Your part is the visible front of a 5U rack drawer. It should be dark, stand daily knocks and show no fixings.

Take x from the centre and z up from the lower edge. The panel space is 221.5 mm high. The housing behind has bends at its front corners that should be hidden; they end at x ±220.5. Rack screws sit at x ±232.55 with washers up to 18 mm across, and must stay reachable.

The face lies on a steel wall that spans x ±200 and z 6 to 210. That wall has 6.5 mm holes at x ±180, z 30 and 190, and at x ±45, z 190. The face must shift by 0.5 mm when its gaps are set.

A latch passes through at z 183.5. The wall's cutout for it is 43.9 x 40.4 mm, its snaps stand 0.8 mm beyond that on each side, and its rim covers 50 x 47 mm. At most 1 kg; 3,000 a year.

Paint on a front edge chips, so I choose a brushed aluminium sheet, 5052 at 2.5 mm, anodised black. It weighs about 0.64 kg; the same plate in steel would be 1.9 kg.

Nothing may show, so the fixings are aluminium studs, welded to the back by capacitor discharge opposite the wall's six holes. They go on before anodising, and being aluminium they can share the bath, with their threads masked so that the nuts can bond the face.

The width of 444.5 mm puts the edges at x ±222.25. That hides the housing's bends by 1.75 mm and stays 1.3 mm clear of the largest washers. The height is 221.45 mm.

The latch opening is 45.5 x 42 mm, 0.8 mm larger on each side than the wall's. The snaps pass it, and the face can shift by 0.5 mm without touching the latch. The rim still covers the edge, by 0.6 mm or more at the corners.

The lower edge has a foot 20 mm wide and 1.5 mm high at each end. The outline is laser cut with the grain across, and its corners are eased to 1 mm.

The model, in CadQuery:

```python
"""Face."""

import cadquery as cq

U, UNITS = 44.45, 5
H = UNITS * U - 0.8
CORNER_R = 1
FACE_T = 2.5
FACE_W, FOOT_W, FOOT_H = 444.5, 20, 1.5
LATCH_Z = 183.5
WINDOW_W = 39.5
WALL = 2
FIT = 0.2
GUIDE_H = 40
BARB = 0.8
BODY_W = WINDOW_W + 2 * WALL
CUTOUT_W, CUTOUT_H, CUTOUT_R = BODY_W + 2 * FIT, GUIDE_H + 2 * FIT, 1


def rounded_plate(width, height, radius, z):
    return (
        cq.Workplane("XZ")
        .center(0, z)
        .rect(width, height)
        .extrude(FACE_T)
        .edges("|Y")
        .fillet(radius)
    )


face = (
    rounded_plate(FACE_W, H, CORNER_R, H / 2)
    .cut(rounded_plate(FACE_W - 2 * FOOT_W, 2 * FOOT_H, CORNER_R, 0))
    .cut(rounded_plate(CUTOUT_W + 2 * BARB, CUTOUT_H + 2 * BARB, CUTOUT_R + BARB, LATCH_Z))
)

result = face
```
